In a robot's wheel hub, two ball bearings sit side by side on a turning shaft. A nut clamps their inner rings, and this part keeps the rings apart.

- Shaft: 25.01 mm diameter.
- Distance between the facing sides of the inner rings: 12 mm, the same as between the outer rings, which have a spacer of their own.
- The inner rings' flat side faces reach from 27 or 28 to about 33 mm diameter, since their bore edges are rounded by 1 to 1.5 mm.
- The outer rings' spacer stands still and has a 46 mm bore.
- Clamping force: up to 20 kN.
- It runs in grease behind seals at up to 107 rpm.
- Needed: 400 a year.

Only length and squareness matter in this ring. If it were shorter than the outer spacer, the nut would load the balls sideways, so it is turned to the same 12 mm.

The bore is 25.2 mm: it slides over the journal by hand and does not need to centre. The outside is 31 mm, which stays on the inner rings' faces and leaves 7.5 mm to the stationary spacer. Between the rings' rounded edges, at most 28 mm across, and its own broken edge at 30.4 mm, at least 110 mm² of end face bears, so 20 kN gives at most 182 MPa, and plain S235, which yields at 235 MPa, is strong enough.

All edges are broken by 0.3 mm, so that no burr lifts a bearing ring off its face. Blackening is enough protection in grease.

CAD program (FreeCAD, mm):

```python
"""Inner spacer."""

import math

import FreeCAD as App
import Part
from FreeCAD import Vector

SPACER_L = 12
INNER_SPACER = ((12.6, 0, 0.3), (15.5, 0, 0.3), (15.5, SPACER_L, 0.3), (12.6, SPACER_L, 0.3))


def broken(section):
    """The corners of a half section, with its chamfers drawn."""
    out = []
    for k, (r, z, *c) in enumerate(section):
        for other in (section[k - 1], section[(k + 1) % len(section)]) if c else ():
            share = c[0] / math.dist((r, z), other[:2])
            out.append((r + (other[0] - r) * share, z + (other[1] - z) * share))
        out += [] if c else [(r, z)]
    return out


section = INNER_SPACER

points = [Vector(r, 0, z) for r, z in broken(section)]
profile = Part.Face(Part.makePolygon(points + points[:1]))
result = profile.revolve(Vector(0, 0, 0), Vector(0, 0, 1), 360)

Part.show(result)
```
